A rover's leg is built from round tubes held on flat plates. This part grips the end of one tube and fixes it to its plate, and it must let go again for repairs.

- Tube: 16 mm outside, its axis 11 mm above the plate's face.
- The tube has a conical seat, 2.8 mm wide, facing the plate 6.35 mm from its end. Turn and depth must be set by it.
- A lead slot in the tube begins 15 mm from that end and stays open.
- Plate: 4 mm thick, with three 3.4 mm holes in a row across the tube, 9.75 mm apart, the middle one under the seat.
- The foot stays within 28 mm across the tube, since a neighbour stands close by.
- Loads from the tube: 4.2 N m turning the part on the plate, 8.8 N m tipping it along the tube, 4.5 N m twisting the tube in its grip.
- Indoor use; 16 pieces a year.

To hold and release a tube without marking it, I use a slit ring with a pinch screw, milled from 12.7 mm 6061 plate. That length ends 2.3 mm before the lead slot.

The bore is reamed to 16 mm in a 21 mm ring, leaving 2.5 mm of wall that can flex. A 2 mm slit opens through the ear on top, where an M3 screw closes it, clear of the plate.

The foot is 26 mm wide. Two M3 threads, 19.5 mm apart and 6.8 mm deep, take screws through the plate's outer holes. A third M3 thread runs up the middle to the tube: a cone-point screw, reached through the plate, finds the seat before the ring is closed.

Tipping is the hard load. Over half the length, 8.8 N m / 6.35 mm is 1390 N, or about 690 N a screw, which M3 holds. The twist needs 560 N of friction, to be tested.

CAD program (build123d, mm):

```python
"""Tube clamp. The tube's axis is the z axis, and the plate's face lies at y = -11."""

import math
from collections import defaultdict, namedtuple
from build123d import *

PITCH = {2.5: 0.45, 3: 0.5, 4: 0.7, 5: 0.8, 6: 1, 8: 1}
CLEAR = {2.5: 2.9, 3: 3.4, 4: 4.5, 5: 5.5}
LEAD_IN = 0.4
TUBE_D = 16
RING_D, EAR_W, EAR_TOP, PINCH_AT, SLIT, CLAMP_FILLET = 21, 13, 15, 11.8, 2, 2.1
CLAMP_L, CLAMP_BASE, CLAMP_W, CLAMP_SCREWS = 12.7, 11, 26, 19.5
Y = (0, 1, 0)
MINUS_X, MINUS_Y, MINUS_Z = (-1, 0, 0), (0, -1, 0), (0, 0, -1)
ON_BASE = (Align.CENTER, Align.CENTER, Align.MIN)
Drilled = namedtuple("Drilled", "at along d depth kind blind mouth")


def holes(points, along, d, depth, kind="plain", blind=False, mouth=0):
    """Like holes: "plain", "tap", "ream" or "flat" (flat-bottomed); mouth is the diameter of a 90 degree countersink."""
    return [Drilled(tuple(at), tuple(along), d, depth, kind, blind, mouth) for at in points]


def pilot(hole):
    """Diameter and full depth of the drill that opens a hole."""
    if hole.kind == "tap":
        return round(hole.d - PITCH[hole.d], 2), hole.depth + 2 * PITCH[hole.d] * hole.blind
    if hole.kind == "ream":
        return round((hole.d - 0.2) * 20) / 20, hole.depth + 0.6 * hole.blind
    return hole.d, hole.depth


def drill(features):
    """Cuts holes from the part being built, with drill points and countersinks."""
    alike = defaultdict(list)
    for hole in features:
        alike[hole[2:]].append(hole)
    for group in alike.values():
        hole, (core, deep) = group[0], pilot(group[0])
        with Locations(*[Plane(h.at, z_dir=h.along) for h in group]):
            Cylinder(hole.d / 2, hole.depth, align=ON_BASE, mode=Mode.SUBTRACT)
            if hole.mouth:
                Cone(hole.mouth / 2, hole.d / 2, (hole.mouth - hole.d) / 2, align=ON_BASE, mode=Mode.SUBTRACT)
            if hole.blind and hole.kind != "flat":
                Cylinder(core / 2, deep, align=ON_BASE, mode=Mode.SUBTRACT)
                with Locations((0, 0, deep)):
                    Cone(core / 2, 0, 0.3 * core, align=ON_BASE, mode=Mode.SUBTRACT)


def polar(r, angle, z=0):
    return (r * math.cos(math.radians(angle)), r * math.sin(math.radians(angle)), z)


def tangent(point, r, side):
    """Where a line from a point touches a circle about the origin; side 1 is counter-clockwise from the point."""
    turn = math.atan2(point[1], point[0]) + side * math.acos(r / math.hypot(*point))
    return (r * math.cos(turn), r * math.sin(turn))


def inside_corners(outline):
    """The corners of the outline being drawn that a cutter leaves round."""
    face = outline.face()
    filled = lambda v: sum(face.is_inside(Vector(v) + polar(0.2, a)) for a in range(7, 360, 15))
    return [v for v in outline.vertices() if filled(v) > 13]


def clamp_profile(foot):
    """A ring for a leg tube with its pinch ear on top, joined to a foot whose corners are given counter-clockwise."""
    with BuildSketch() as outline:
        Circle(RING_D / 2)
        Polygon(tangent(foot[0], RING_D / 2, -1), *foot, tangent(foot[-1], RING_D / 2, 1), align=None)
        Rectangle(EAR_W, EAR_TOP, align=(Align.CENTER, Align.MIN))
        with Locations((0, min(y for _, y in foot))):
            Rectangle(RING_D, RING_D, align=(Align.CENTER, Align.MAX), mode=Mode.SUBTRACT)
        fillet(inside_corners(outline), CLAMP_FILLET)
    return outline.sketch


def pinch_holes(centre, along):
    """A pinch screw's way through an ear: clear up to the slit, tapped beyond it."""
    centre, along = Vector(centre), Vector(along)
    return holes([centre - along * EAR_W / 2], along, CLEAR[3], EAR_W / 2) + holes([centre + along * EAR_W / 2], -along, 3, EAR_W / 2, "tap")


def index_hole(centre, out, reach, d=TUBE_D):
    """The tapped hole of a clamp's cone screw, from its face at reach from the tube's axis."""
    return holes([Vector(centre) + Vector(out) * reach], -Vector(out), 3, reach - d / 2 + 0.5, "tap")


def tube_seat(length, d=TUBE_D):
    return holes([(0, 0, length)], MINUS_Z, d, length, "ream", mouth=d + 2 * LEAD_IN)


def slit(length, top):
    """Opens a clamp from its bore out through the ear."""
    Box(SLIT, top, length, align=(Align.CENTER, Align.MIN, Align.MIN), mode=Mode.SUBTRACT)


def tube_clamp_profile():
    return clamp_profile([(-CLAMP_W / 2, -2), (-CLAMP_W / 2, -CLAMP_BASE), (CLAMP_W / 2, -CLAMP_BASE), (CLAMP_W / 2, -2)])


TUBE_CLAMP_HOLES = (holes([(i * CLAMP_SCREWS / 2, -CLAMP_BASE, CLAMP_L / 2) for i in (-1, 1)], Y, 3, 6.8, "tap", blind=True)
                    + pinch_holes((0, PINCH_AT, CLAMP_L / 2), MINUS_X) + index_hole((0, 0, CLAMP_L / 2), MINUS_Y, CLAMP_BASE))

with BuildPart() as clamp:
    extrude(tube_clamp_profile(), CLAMP_L)
    drill(tube_seat(CLAMP_L) + TUBE_CLAMP_HOLES)
    slit(CLAMP_L, EAR_TOP)

result = clamp.part
```
